Water that lies on a greenhouse robot's body must not run into the opening over its electronics. A collar in two equal pieces, 40 pieces a year, rings that opening; this is one piece, and its twin, turned half round, meets it on the opening's long centreline. The opening is 304 x 144 mm in a flat top of 1.5 mm steel sheet, which is painted after the collar is on. A deck above has the same opening, and under it a foam ring 11.5 mm wide and 10 mm thick, whose free underside is 32 mm over the body and which seals when squeezed by 3 mm. Leads lie on the body from 173 mm either side of the centre. Hands and tools reach through the opening, but the collar carries only the foam's pressure.

The foam's underside is at 32 mm and wants 3 mm of squeeze, so the collar is 35 mm high.

It stands 5 mm outside the opening all round. Its top edge then presses near the middle of the 11.5 mm foam, and hands don't meet it first. Outside it measures 317 mm over the long way, so it ends well short of the leads.

I cut it from 1.5 mm DC01, the thickness of the body's top, so both heat alike when they are welded together. The piece is a U: one long wall with an arm bent back at each end, 78.5 mm deep overall. Two equal pieces close the ring with only two upright seams, both in the straight short sides and away from the corners. The corners are plain bends with a 2 mm inside radius, watertight without a weld. There are no holes, since any would leak.

CAD program (build123d, mm):

```python
"""Hatch collar."""

import math
from build123d import *

SHEET_BEND = 2
BODY_TOP = 507
BODY_SHEET = 1.5
RAIL = 30
PLATE_Z = BODY_TOP + RAIL
PLATE_THICK = 12
HATCH = (304, 144)
COLLAR_LAND, COLLAR_GASKET = 5, (11.5, 10, 3)  # a collar stands so far outside the body's opening, and presses into foam under the deck: width, thickness, squeeze
BACK = (0, 1, 0)
RIGHT = (1, 0, 0)


def broken(points):
    """An outline whose corners (a, b, chamfer) are broken."""
    out = []
    for k, (a, b, *size) in enumerate(points):
        for near in (points[k - 1], points[(k + 1) % len(points)]) if size else ():
            share = size[0] / math.dist((a, b), near[:2])
            out.append((a + (near[0] - a) * share, b + (near[1] - b) * share))
        if not size:
            out.append((a, b))
    return out


def outline(points, plane=Plane.XY):
    """A face through points that run anticlockwise or clockwise; it looks along the plane's normal."""
    points = broken(points)
    if sum(a[0] * b[1] - b[0] * a[1] for a, b in zip(points, points[1:] + points[:1])) < 0:
        points = points[::-1]
    return Face(Wire.make_polygon([plane.from_local_coords(p) for p in points]))


def flange_section(plane, thick, radius, height, side):
    """Across a right-angled bend and its flange. The plane's origin is where the bend leaves the sheet's underside and x points outward;
    side 1 folds up and -1 down; height is measured over the sheet."""
    at = lambda a, b: plane.from_local_coords((a, thick / 2 + side * (b - thick / 2)))
    outer, slant = radius + thick, math.sqrt(0.5)
    return Face(Wire([Edge.make_three_point_arc(at(0, 0), at(outer * slant, outer * (1 - slant)), at(outer, outer)), Edge.make_line(at(outer, outer), at(outer, height)),
                      Edge.make_line(at(outer, height), at(radius, height)), Edge.make_line(at(radius, height), at(radius, outer)),
                      Edge.make_three_point_arc(at(radius, outer), at(radius * slant, outer - radius * slant), at(0, thick)), Edge.make_line(at(0, thick), at(0, 0))]))


def flange(start, end, height, thick, radius, side=1, sheet=Plane.XY):
    """Bends a flange on the sheet's edge from start to end, which runs anticlockwise round the sheet."""
    a, b = sheet.from_local_coords(start), sheet.from_local_coords(end)
    along = (b - a).normalized()
    across = Plane(a, x_dir=along.cross(sheet.z_dir), z_dir=-along)
    extrude(flange_section(across, thick, radius, height, side), (b - a).length, dir=along)


COLLAR_HEIGHT = PLATE_Z + PLATE_THICK - COLLAR_GASKET[1] + COLLAR_GASKET[2] - BODY_TOP
COLLAR_SIDE = HATCH[1] / 2 + COLLAR_LAND

x, side = HATCH[0] / 2 + COLLAR_LAND - SHEET_BEND, Plane((0, -COLLAR_SIDE - BODY_SHEET, 0), x_dir=RIGHT, z_dir=BACK)
corners = [(-x, -COLLAR_HEIGHT), (x, -COLLAR_HEIGHT), (x, 0), (-x, 0)]
with BuildPart() as collar:
    extrude(outline(corners, side), BODY_SHEET)
    for start, end in (corners[1:3], (corners[3], corners[0])):
        flange(start, end, COLLAR_SIDE + BODY_SHEET, BODY_SHEET, SHEET_BEND, sheet=side)

result = collar.part
```
